Connects a motor's magnet rotor and a brake disc to a hollow shaft. Heights run forward from the rear bearing's inner ring.
- It also keeps the two bearings' inner rings 29.5 mm apart under the shaft nut's clamping; they are 28.6 mm outside at the rear and 33.6 mm at the front.
- Shaft: 26.45 mm with two flats 25.15 mm apart, from 0.5 to 8 mm; 29.95 mm beyond.
- Rotor yoke: 41 mm bore, from 7.5 to 22.5 mm, put on from behind.
- Brake disc and its shims: 28.6 mm bore, seated at 5.28 mm, four M2.5 screws on 34.6 mm from 45°.
- A fixed ring of 35 mm bore surrounds the hub from 25.5 mm forward.
- 1.6 N m, 2,000 rpm; 1,500 a year.

Everything here sits on one axis, so the hub is a stepped sleeve turned from 7075, which keeps the rotor light. Only the keyed bore and the threads are milled.

The sleeve is exactly 29.5 mm long and touches both inner rings, so the clamping force runs straight through it. Its bore widens to 30 mm at 7.5 mm, half a millimetre before the shaft's own step, so the hub can never rest there instead.

Two flats in the bore carry the torque positively. The 0.05 mm of play around the shaft and under the yoke is room for adhesive. A 44 mm collar stops the yoke at 22.5 mm.

The rear nose is 28.37 mm and centres disc and shims. It is 0.9 mm thick at its thinnest. The M2.5 threads, 5.5 mm deep, sit in the thicker body forward of the seat. The front neck is 33 mm and clears the fixed ring by 1 mm.

The model, in CadQuery:

```python
"""Rotor hub. Carries the rotor and the friction disc, and spaces the two bearings."""

import math
import cadquery as cq


def polar(r, angle):
    return r * math.cos(math.radians(angle)), r * math.sin(math.radians(angle))


def circle(d, count, first=0):
    """Evenly spaced places on a bolt circle."""
    return [polar(d / 2, first + 360 * k / count) for k in range(count)]


COVER_H = 10.5
HOUSING_H = 42
PLATE_H = 3.5
HOUSING_Z = COVER_H
PLATE_Z = HOUSING_Z + HOUSING_H
BRIM_Z = PLATE_Z + PLATE_H
LEAD = 0.3
FIT = 0.03
BOND = 0.05
PITCH = {2: 0.4, 2.5: 0.45, 3: 0.5}
FRONT_BORE_D = 30
BEARING_H = 7
FRONT_Z, CARRIER_Z = BRIM_Z + 2, HOUSING_Z + 11
REAR_TOP_Z = CARRIER_Z + BEARING_H
STACK_H = 14
STATOR_Z = PLATE_Z - 16
HUB_D = 41
ROTOR_H = STACK_H + 1
ROTOR_Z = STATOR_Z + (STACK_H - ROTOR_H) / 2
KEY_D = 26.5
KEY_FLATS = 25.2
KEY_Z = REAR_TOP_Z + 8
NOSE_D, HUB_NECK_D, HUB_COLLAR_D = 28.4, 33, 44
BRAKE_H = 7
BRAKE_GAP = 0.2
ARMATURE_T = 1.8
LINING_T = 1
DISC_T = 1.52
DISC_SCREWS = circle(34.6, 4, 45)
DISC_THREAD = 5.5
BRAKE_TOP_Z = CARRIER_Z + BRAKE_H
ARMATURE_Z = BRAKE_TOP_Z + BRAKE_GAP
LINING_Z = ARMATURE_Z + ARMATURE_T
DISC_Z = LINING_Z + LINING_T
SHIM_T = 0.38
SHIMS = 2
SHIM_Z = DISC_Z + DISC_T
HUB_SEAT_Z = SHIM_Z + SHIMS * SHIM_T
ROTOR_HUB = [
    (KEY_FLATS - 1, REAR_TOP_Z), (NOSE_D - FIT, REAR_TOP_Z, 0.2), (NOSE_D - FIT, HUB_SEAT_Z), (HUB_D - BOND, HUB_SEAT_Z, LEAD), (HUB_D - BOND, ROTOR_Z + ROTOR_H),
    (HUB_COLLAR_D, ROTOR_Z + ROTOR_H), (HUB_COLLAR_D, ROTOR_Z + ROTOR_H + 1), (HUB_NECK_D, ROTOR_Z + ROTOR_H + 1), (HUB_NECK_D, FRONT_Z, 0.2), (FRONT_BORE_D, FRONT_Z, LEAD),
    (FRONT_BORE_D, KEY_Z - 0.5), (KEY_FLATS - 1, KEY_Z - 0.5)]


def section(outline, zero=0):
    """The half section of a turned piece whose origin lies at the level zero."""
    corners = [cq.Vector(d / 2, z - zero, 0) for d, z, *_ in outline]
    points = []
    for k, corner in enumerate(corners):
        if len(outline[k]) == 3:
            size = outline[k][2]
            for neighbour in (corners[k - 1], corners[(k + 1) % len(corners)]):
                points.append(corner + (neighbour - corner).normalized() * size)
        else:
            points.append(corner)
    return cq.Workplane("XZ").polyline([(p.x, p.y) for p in points]).close()


def bore(places, d, z, depth):
    """Holes from the face z: downward, or upward if the depth is negative."""
    return cq.Workplane("XY").workplane(offset=z).pushPoints(places).circle(d / 2).extrude(-depth)


def tapped(places, size, z, depth):
    """Blind threads, drilled two pitches deeper."""
    thread = bore(places, size, z, depth)
    drill = bore(places, size - PITCH[size], z, depth + math.copysign(2 * PITCH[size], depth))
    return thread.union(drill)


def keyed(d, flats, height):
    slab = cq.Workplane("XY").rect(2 * d, flats).extrude(height)
    return cq.Workplane("XY").circle(d / 2).extrude(height).intersect(slab)


result = (
    section(ROTOR_HUB, REAR_TOP_Z)
    .revolve(360, (0, 0, 0), (0, 1, 0))
    .cut(keyed(KEY_D, KEY_FLATS, KEY_Z - REAR_TOP_Z))
    .cut(tapped(DISC_SCREWS, 2.5, HUB_SEAT_Z - REAR_TOP_Z, -DISC_THREAD))
)
```
